Cables rise through the middle of a robot's turning axis. Just above it they need a fixed clamp, so that all twisting happens below.

Measure from that vertical axis and from the flat iron top round it.
- The clamp is bought: a frame whose foot is 88 × 22 mm, with two M6 threads 64 mm apart. The cables run 46 mm in front of its foot. Its middle should sit 38 mm above the top.
- The iron has two M8 threads, 44 mm apart, 76 mm behind the axis.
- A sleeve 80 mm across stands 10 mm high round the axis, in a seal of 100 mm that lies flush.

Someone may pull on the cables with 200 N. Oil mist is likely. We build 400 a year.

The clamp needs an upright face 46 mm from the axis, and the threads lie in a level one, so an angle with a single bend is the whole piece. It is laser-cut from 4 mm S355, bent to 4 mm inside radius and powder-coated against the oil mist.

The upright is 50 mm high and just covers the height of the clamp's foot, which ends at 49. Its face clears the sleeve by 6 mm. The bend begins 54 mm from the axis, so the flat foot stays off the seal.

The blank is 84 mm wide, which leaves 10 mm from the clamp's hole centres to the edge; the clamp's foot overhangs by 2 mm on each side. The M8 holes lie 16 mm from the toe, where a straight key reaches the heads.

A pull of 200 N upward bends the foot most at the M8 holes: 200 × 76 / (66 × 4² / 6) = 86 MPa, a quarter of the yield.

The part in build123d (millimetres):

```python
"""Harness stand. Its foot stands on z = 0, with the middle of its toe at the origin; X points to the turning axis, which lies at x = 92."""

import math
from build123d import *

CLEARANCE = {3: 3.4, 4: 4.5, 5: 5.5, 6: 6.6, 8: 9, 10: 11, 12: 13.5, 16: 17.5}
BEND_R, BEND_K = {4: 4, 6: 10}, 0.38  # inside radius by thickness; where the neutral line lies


def bend_length(angle, thickness):
    """What a bend takes from the flat."""
    return math.radians(abs(angle)) * (BEND_R[thickness] + BEND_K * thickness)


def folded(flat, bends, thickness):
    """A flat blank, bent along lines (x, angle) across it; the strip before the first line stays in the XY plane."""
    strip = lambda a, b: (flat & Pos((a + b) / 2, 0) * Face.make_rect(b - a, 2000)).faces()[0]
    pieces, place, start = [], Location(), -1000
    for x, angle in bends:
        a, b = x - bend_length(angle, thickness) / 2, x + bend_length(angle, thickness) / 2
        span, z = strip(a, b).bounding_box(), BEND_R[thickness] + thickness if angle > 0 else -BEND_R[thickness]
        cut = Face(Wire.make_polygon([(a, span.min.Y, 0), (a, span.max.Y, 0), (a, span.max.Y, thickness), (a, span.min.Y, thickness)]))
        pieces += [place * Solid.extrude(strip(start, a), (0, 0, thickness)), place * Solid.revolve(cut, abs(angle), Axis((a, 0, z), (0, -angle, 0)))]
        place, start = place * Pos(a, 0, z) * Rot(0, -angle, 0) * Pos(-b, 0, -z), b
    return [*pieces, place * Solid.extrude(strip(start, 1000), (0, 0, thickness))]


def flat_lines(legs, angles, thickness):
    """Where the bend lines and the far edge lie in a blank whose straight legs have these lengths."""
    x, lines = legs[0], []
    for leg, angle in zip(legs[1:], angles):
        lines.append((x + bend_length(angle, thickness) / 2, angle))
        x += bend_length(angle, thickness) + leg
    return lines, x


COMB_BOLTS = 64
STAND_BOLTS = [(u, -76) for u in (-22, 22)]
HOLDER_HEIGHT = 46
STAND_T, STAND_WIDTH, STAND_LEGS, STAND_RISE = 4, 84, (38, 42), 38
STAND_BENDS, STAND_END = flat_lines(STAND_LEGS, (90,), STAND_T)
STAND_R = BEND_R[STAND_T] + STAND_T
STAND_TOE = -HOLDER_HEIGHT - STAND_R - STAND_LEGS[0]


def stand_flat():
    with BuildSketch() as flat:
        with Locations((STAND_END / 2, 0)):
            RectangleRounded(STAND_END, STAND_WIDTH, 5)
        with Locations(*[(y - STAND_TOE, x) for x, y in STAND_BOLTS]):
            Circle(CLEARANCE[8] / 2, mode=Mode.SUBTRACT)
        with Locations(*[(STAND_END - STAND_LEGS[1] - STAND_R + STAND_RISE, side * COMB_BOLTS / 2) for side in (1, -1)]):
            Circle(CLEARANCE[6] / 2, mode=Mode.SUBTRACT)
    return flat.sketch


with BuildPart() as part:
    add(folded(stand_flat(), STAND_BENDS, STAND_T))

result = part.part
```
